Please design the fixed lower box of a turning plant stand, five a year. Datum: tower axis, underside z = 0, front at -y.

- Turntable: inner ring, bore 89, seated at z 25, M4 from below on a 102 circle at 45°. Its outer ring and a drum turn out to radius 72.5.
- Cover: 178 square, turning, skirt edge at z 45, clear inside to radius 83. A chassis turns at z 49.5.
- Fixed gear: seated at z 27, keyway 11.6 x 4.4 x 4 at radius 31, heading 45°; three M4 on a 35 circle from 105°; 22 mm slip ring through the middle.
- Floor plate: 167.2 square, 4 thick, M4 at (±78, ±60), drain holes at (±66, 0).
- Back wall, z 12: M12 fittings at x 50 and 14, snap-in switch 19 x 12.7 at x -26.
- Supply lead: two-way JST XH inline socket, 7.4 x 5.75 x 14, glued under the well at (-52, 17), mouth to the front.

It carries 30 N and 1.4 N m, is watered over, and is gripped at the front.

Water decides the shape. The roof is closed except for one round well, whose rim rises 4.5 mm above it to z 48. That is 3 mm up inside the turning skirt and 1.5 mm below the chassis. At 76.4 mm radius the rim clears the skirt at every heading. A gutter under the turning ring drains at (±66, 0), in line with the floor plate's holes.

The roof stops at z 43.5, which leaves 1.5 mm of running gap. An 88.6 mm pilot centres the bearing, and a 10 x 4 x 3 mm key stops the gear turning.

At five a year a mould is out of the question. Resin printing gives a smooth outside, and the open underside lets the resin drain. The side and back walls are 3 mm, thinned to 1.8 mm at the switch for its catches. Corner blocks hold square nuts for the floor's screws, so no thread is cut in resin. The front has a recess 157 mm long and 7 mm deep for the fingers.

CAD program (CadQuery, mm):

```python
"""Tray. Fixed lower box: grip recess in front, supply parts in the back wall, open below.

Its roof is shut but for the round well of the bearing, whose raised rim the cover hides at every heading.
The solid's underside is z = 0, but WELL_FLOOR and the constants in _Z count from the ground, 1 mm lower."""

import cadquery as cq
from math import cos, radians, sin

BASE, BASE_CORNER, WALL = 178, 5, 3
COVER_Z = 46
RUNNING_GAP = 1.5
TRAY_Z, TRAY_EDGE = 1, 4
TRAY_H = COVER_Z - RUNNING_GAP - TRAY_Z
RECESS_L, RECESS_H, RECESS_DEPTH, RECESS_RIM, RECESS_BLEND = 157, 25, 7, 5, 1.5
LEAD_IN, SLIP = 0.6, 0.4  # chamfer of pilots, and their play on the diameter
PUSH = 0.3
WELL_R, WELL_FLOOR, UPSTAND_Z, RIB_T = 74, 21, 49, 2.4  # round well in the roof: its underside, and the top of its rim
PANEL_Z, GLAND_X, FUSE_X, SWITCH_X = 13, 50, 14, -26  # back wall
DRAIN_X, DRAIN_D = 66, 5
DECK, DECK_T, DECK_SCREW_X, DECK_SCREW_Y = 168, 4, 78, 60  # opening in the underside, and the plate that shuts it
LEDGE_W, LEDGE_H, LEDGE_NUT = 16, 7, 2  # blocks that stand on the deck, and the height of their nuts
NUT_AF = 7
SQUARE_NUT_H = 2.2
KEY_W, KEY_L, KEY_H, KEY_R, KEY_ANGLE = 4, 10, 3, 31, 45
CLEAR_M4 = 4.5
TABLE_BORE = 89
TABLE_Z = 26
RACE_R = 57
FIXED_PCD = 102
GEAR_Z = TABLE_Z + 2
RING_D = 22
RING_FLANGE = 44.5
RING_PCD = 35
GEAR_NUT_Z = GEAR_Z - WALL
XH_PITCH = 2.5
XH_W = 5.75
XH_TAIL = 7
SUPPLY_SOCKET = (-52, 17)
CRADLE_PAD = 2.5


def polar(r, angle):
    return r * cos(radians(angle)), r * sin(radians(angle))


def level(z):
    return cq.Workplane("XY", origin=(0, 0, z))


def cradle(poles):
    """Pad, cheeks and back stop for an inline socket, in the socket's place."""
    width, back = (poles - 1) * XH_PITCH + 4.9 + SLIP, -0.5 - XH_W / 2
    corner = (True, False, False)
    room = cq.Workplane("XY", origin=(0, back, -XH_TAIL)).box(width, XH_W, 2 * XH_TAIL, centered=corner)
    return (
        cq.Workplane("XY", origin=(0, back - CRADLE_PAD, -XH_TAIL - RIB_T))
        .box(width + 2 * RIB_T, CRADLE_PAD + 1.5, 2 * XH_TAIL, centered=corner)
        .cut(room)
    )


def hanging(at, ceiling):
    """Place of an inline socket under that height, with its mouth to the front."""
    origin = (*at, ceiling - CRADLE_PAD - 0.5 - XH_W / 2)
    return cq.Location(cq.Plane(origin=origin, xDir=(-1, 0, 0), normal=(0, -1, 0)))


DRAINS = [(-DRAIN_X, 0), (DRAIN_X, 0)]
FIXED_SCREWS = [polar(FIXED_PCD / 2, 45 + 90 * k) for k in range(4)]
RING_SCREWS = [polar(RING_PCD / 2, KEY_ANGLE + 60 + 120 * k) for k in range(3)]

inside, front = BASE - 2 * WALL, RECESS_DEPTH
floor, seat, top, upstand, panel = (z - TRAY_Z for z in (WELL_FLOOR, TABLE_Z, GEAR_Z, UPSTAND_Z, PANEL_Z))
pilot, gutter = (TABLE_BORE - SLIP) / 2, floor + WALL

tray = (
    cq.Workplane("XY")
    .rect(BASE, BASE)
    .extrude(TRAY_H)
    .edges("|Z")
    .fillet(BASE_CORNER)
    .faces("|Z")
    .edges()
    .fillet(TRAY_EDGE)
)
recess = cq.Workplane("XZ", origin=(0, -BASE / 2, TRAY_H / 2)).slot2D(RECESS_L, RECESS_H).extrude(-RECESS_DEPTH)
recess_x, recess_z, recess_y = RECESS_L / 2 + 1, RECESS_H / 2 + 1, RECESS_DEPTH - BASE / 2
tray = (
    tray.cut(recess)
    .edges(
        cq.selectors.BoxSelector(
            (-recess_x, -BASE / 2 - 0.1, TRAY_H / 2 - recess_z),
            (recess_x, -BASE / 2 + 0.1, TRAY_H / 2 + recess_z),
        )
    )
    .fillet(RECESS_RIM)
    .edges(
        cq.selectors.BoxSelector(
            (-recess_x, recess_y - 0.1, TRAY_H / 2 - recess_z),
            (recess_x, recess_y + 0.1, TRAY_H / 2 + recess_z),
        )
    )
    .fillet(RECESS_BLEND)
)

# The room, with a front wall 10 thick that leaves 3 behind the recess, and the opening that the deck shuts
room = (
    cq.Workplane("XY", origin=(0, front / 2, WALL))
    .rect(inside, inside - front)
    .extrude(TRAY_H - 2 * WALL)
    .edges("|Z")
    .fillet(2)
)
opening = cq.Workplane("XY").rect(DECK, DECK).extrude(DECK_T).edges("|Z").fillet(2)
reach = DECK / 2 + 0.2
tray = (
    tray.cut(room)
    .cut(opening)
    .edges(cq.selectors.BoxSelector((-reach, -reach, -0.1), (reach, reach, 0.1)))
    .chamfer(0.3)
)

# Corner blocks, each with a slot for a square nut
ledges = (
    level(DECK_T)
    .rarray(2 * DECK_SCREW_X, 2 * (inside / 2 - LEDGE_W), 2, 2)
    .rect(LEDGE_W, 2 * LEDGE_W)
    .extrude(LEDGE_H)
    .intersect(cq.Workplane("XY", origin=(0, front / 2, DECK_T)).rect(inside, inside - front).extrude(LEDGE_H))
)
nut_slots = (
    level(DECK_T + LEDGE_NUT)
    .rarray(2 * (DECK_SCREW_X + (NUT_AF + PUSH - LEDGE_W) / 2), 2 * DECK_SCREW_Y, 2, 2)
    .rect(LEDGE_W, NUT_AF + PUSH)
    .extrude(SQUARE_NUT_H + PUSH)
)
deck_screws = level(DECK_T).rarray(2 * DECK_SCREW_X, 2 * DECK_SCREW_Y, 2, 2).circle(CLEAR_M4 / 2).extrude(LEDGE_H)
tray = tray.union(ledges).cut(nut_slots).cut(deck_screws)

# The well: rim, drained gutter, seat and pilot of the bearing's inner ring, and the gear's keyed platform
well = (
    cq.Workplane("XZ")
    .polyline(
        [
            (0, top),
            (pilot - LEAD_IN, top),
            (pilot, top - LEAD_IN),
            (pilot, seat),
            (RACE_R - 1, seat),
            (RACE_R - 1, gutter),
            (WELL_R, gutter),
            (WELL_R, upstand - LEAD_IN),
            (WELL_R + LEAD_IN, upstand),
            (0, upstand),
        ]
    )
    .close()
    .revolve(360, (0, 0), (0, 1))
)
underside = level(floor).circle(pilot - WALL).circle(RING_FLANGE / 2 + 2).extrude(top - WALL - floor)
key = (
    cq.Workplane("XY", origin=(KEY_R, 0, top))
    .box(KEY_L, KEY_W, KEY_H, centered=(True, True, False))
    .faces(">Z")
    .edges()
    .chamfer(LEAD_IN)
    .rotate((0, 0, 0), (0, 0, 1), KEY_ANGLE)
)
holes = (
    level(floor)
    .circle((RING_D + SLIP) / 2)
    .pushPoints(FIXED_SCREWS + RING_SCREWS)
    .circle(CLEAR_M4 / 2)
    .pushPoints(DRAINS)
    .circle(DRAIN_D / 2)
    .extrude(upstand - floor)
)
ring_nuts = (
    level(floor)
    .pushPoints([polar(RING_PCD / 2, 60 + 120 * k) for k in range(3)])
    .polygon(6, NUT_AF + PUSH, circumscribed=True)
    .extrude(GEAR_NUT_Z - WELL_FLOOR)
    .rotate((0, 0, 0), (0, 0, 1), KEY_ANGLE)
)
tray = (
    tray.union(level(floor).circle(WELL_R + RIB_T).extrude(upstand - floor))
    .cut(well)
    .cut(underside)
    .union(key)
    .cut(holes)
    .cut(ring_nuts)
    .union(cq.Workplane(obj=cradle(2).val().moved(hanging(SUPPLY_SOCKET, floor))))
)

# M12 gland, M12 fuse holder, and a 19 x 13 rocker in a wall thinned to 1.8 for its catches
panel_holes = (
    cq.Workplane("XZ", origin=(0, BASE / 2, panel))
    .pushPoints([(GLAND_X, 0), (FUSE_X, 0)])
    .circle((12 + SLIP) / 2)
    .pushPoints([(SWITCH_X, 0)])
    .rect(19.4, 13)
    .extrude(WALL)
)
thinning = (
    cq.Workplane("XZ", origin=(SWITCH_X, BASE / 2 - WALL, panel))
    .rect(26, 15)
    .extrude(-1.2)
    .edges("|Y")
    .fillet(2)
)
tray = tray.cut(panel_holes).cut(thinning)

result = tray
```
